- Carries the lower end of an upright rudder tube where it passes through the bottom of a thin plastic hull.
- Datum: rudder axis at the hull's seam plane. The tube is 40 mm in outside diameter and runs from 184 mm below the datum to 26 mm above it.
- The hull's inside at the axis is 173 mm below the datum, with a keel round of 100 mm radius. The bottom rises aft by about 1 mm in 10.
- A plate 14.5 to 20.5 mm above the datum steadies the tube's upper end.
- The rudder pushes sideways with 390 N, centred 378 mm below the datum.
- Bilge water and salt. It is bonded in for good.
- Eight a year.

Levers about the upper plate give the sideways load here: 390 N × 396 mm / 174 mm ≈ 890 N. The skin alone would take that on the edge of a hole, so the pad spreads it over a block 90 mm long and 84 mm wide.

The underside follows the hull's double curve with 0.2 mm left for rigid glue. That surface decides the process: printed in PA12 powder it needs no tool, while milling it from a block, flat top down, would take a slow pass with a ball cutter on each of eight pieces a year. Over roughly 6,000 mm² of bond, 890 N is only 0.15 MPa.

The top is flat, 140 mm below the datum, which leaves about 32 mm of height round the tube. Bearing pressure is 890 / (40 × 32) = 0.7 MPa. The bore is 40.4 mm, again a 0.2 mm glue line. The upright corners are rounded to 15 mm.

The part in CadQuery (millimetres):

```python
"""Rudder pad. The origin is at the hull's stem on the seam plane, x runs aft and z up; the rudder axis is at x = 3560."""

import math
import cadquery as cq

BOND = 0.2
STATIONS = (0, 1000, 2000, 3000, 4000)
BREADTH = (28, 136, 170, 161, 80)  # half breadth at the seam; the stem is blunter than a laminated one
DEPTH = (155, 226, 262, 227, 132)
KEEL_R = (19, 100, 142, 136, 66)
SKIN, DRAFT = 6, 3
RUDDER_X = 3560
RUDDER_TUBE_D = 40
RUDDER_PAD_Z = -140


def faired(x, offsets):
    """The fair curve through the offsets at the stations."""
    return sum(v * math.prod((x - b) / (a - b) for b in STATIONS if b != a) for a, v in zip(STATIONS, offsets))


def bottom_section(x, wall):
    """Across the hull below the seam: a large arc down each side into the round of the keel."""
    w, d, r = faired(x, BREADTH), faired(x, DEPTH), faired(x, KEEL_R)
    lean = cq.Vector(math.cos(math.radians(DRAFT)), math.sin(math.radians(DRAFT)))
    big = (w * w + (d - r) ** 2 - r * r) / (2 * (w * lean.x - (d - r) * lean.y - r))
    centre, big = cq.Vector(w - big * lean.x, big * lean.y), big - wall
    top = cq.Vector(centre.x + math.sqrt(big**2 - centre.y**2), 0)
    bilge = centre + (cq.Vector(0, r - d) - centre).normalized() * big
    middle = centre + (top + bilge - centre * 2).normalized() * big
    port = [(-p.x, p.y) for p in (bilge, middle, top)]
    return (
        cq.Workplane("YZ", origin=(x, 0, 0))
        .moveTo(*port[2])
        .threePointArc(port[1], port[0])
        .threePointArc((0, wall - d), (bilge.x, bilge.y))
        .threePointArc((middle.x, middle.y), (top.x, top.y))
        .close()
        .val()
    )


def bilge_block(start, end, half, top):
    """A pad that is bonded into the bottom of the shell, flat on top."""
    hull = cq.Solid.makeLoft([bottom_section(x, SKIN + BOND) for x in (start - 1, (start + end) / 2, end + 1)])
    outline = (
        cq.Workplane("XY", origin=((start + end) / 2, 0, top))
        .rect(end - start, 2 * half)
        .extrude(-100)
        .edges("|Z")
        .fillet(15)
    )
    return cq.Workplane(obj=hull).intersect(outline)


pad = (
    bilge_block(RUDDER_X - 45, RUDDER_X + 45, 42, RUDDER_PAD_Z)
    .faces(">Z")
    .workplane(origin=(RUDDER_X, 0, RUDDER_PAD_Z))
    .hole(RUDDER_TUBE_D + 2 * BOND, 60)
)

result = pad
```
